The rear wing gives a toy race car much of its looks, and children will grab it. It lies level on two upright posts, each 2.5 mm thick and 20.5 mm from the centre line; measured backward from the rear axle, their flat tops run from 17.5 to 31 mm, and each has a tab 5.5 mm long and 2.5 mm high centred at 24 mm. The wing must stay within the tyres, whose outer faces are 52.5 mm from the centre line, and end no more than 45 mm behind the axle. Needed: 20,000 a year.

A level wing on two flat post tops can be a single plate, laser-cut from 2.5 mm plywood. A curved section would look closer to a real wing, but it needs forming or carving.

The shape is therefore all in the outline. The span is 85 mm, 10 mm inside the tyres' outer faces on each side. The front edge bows forward by 3.5 mm in the middle, and the rear corners sweep back to 35 mm behind the axle. The chord at the posts is about 17 mm, enough to cover their tops at both ends.

Two slots of 5.4 x 2.4 mm grip the posts' tabs by 0.1 mm each way, and the tabs end flush with the top. The corners at the wing's ends are rounded, to 1 mm at the rear and 4 mm at the front.

CAD program (build123d, mm):

```python
"""Rear wing."""

from build123d import *

PLY = 2.5  # basswood three-ply, as gauged for each batch (2.3 to 2.7): the width of the slots follows it, their length and the holes don't
GRIP = 0.1  # a slot is this much under its tab, both ways
SLOT = PLY - GRIP
SHORT_TAB = 5.5
WING_SPAN = 85
WING_EDGE = [(-32, 34, 8), (-35.5, WING_SPAN / 2, 1), (-17, WING_SPAN / 2, 4), (-13.5, 0, 20)]
WING_SLOT_X = -24
POST_Y = 20.5


def outline(corners):
    """A face through (x, y) or (x, y, radius) corners."""
    if sum(a[0] * b[1] - b[0] * a[1] for a, b in zip(corners, corners[1:] + corners[:1])) < 0:
        corners = corners[::-1]
    with BuildSketch() as face:
        Polygon(*[corner[:2] for corner in corners], align=None)
        for x, y, radius in (corner for corner in corners if len(corner) == 3):
            fillet(face.vertices().sort_by_distance((x, y, 0))[0], radius)
    return face.sketch


def left_and_right(half):
    """The whole outline of a level piece from its left half."""
    return half + [(x, -y, *r) for x, y, *r in half[::-1] if y]


with BuildPart() as wing:
    with BuildSketch():
        add(outline(left_and_right(WING_EDGE)))
        with Locations((WING_SLOT_X, POST_Y), (WING_SLOT_X, -POST_Y)):
            Rectangle(SHORT_TAB - GRIP, SLOT, mode=Mode.SUBTRACT)
    extrude(amount=PLY)

result = wing.part
```
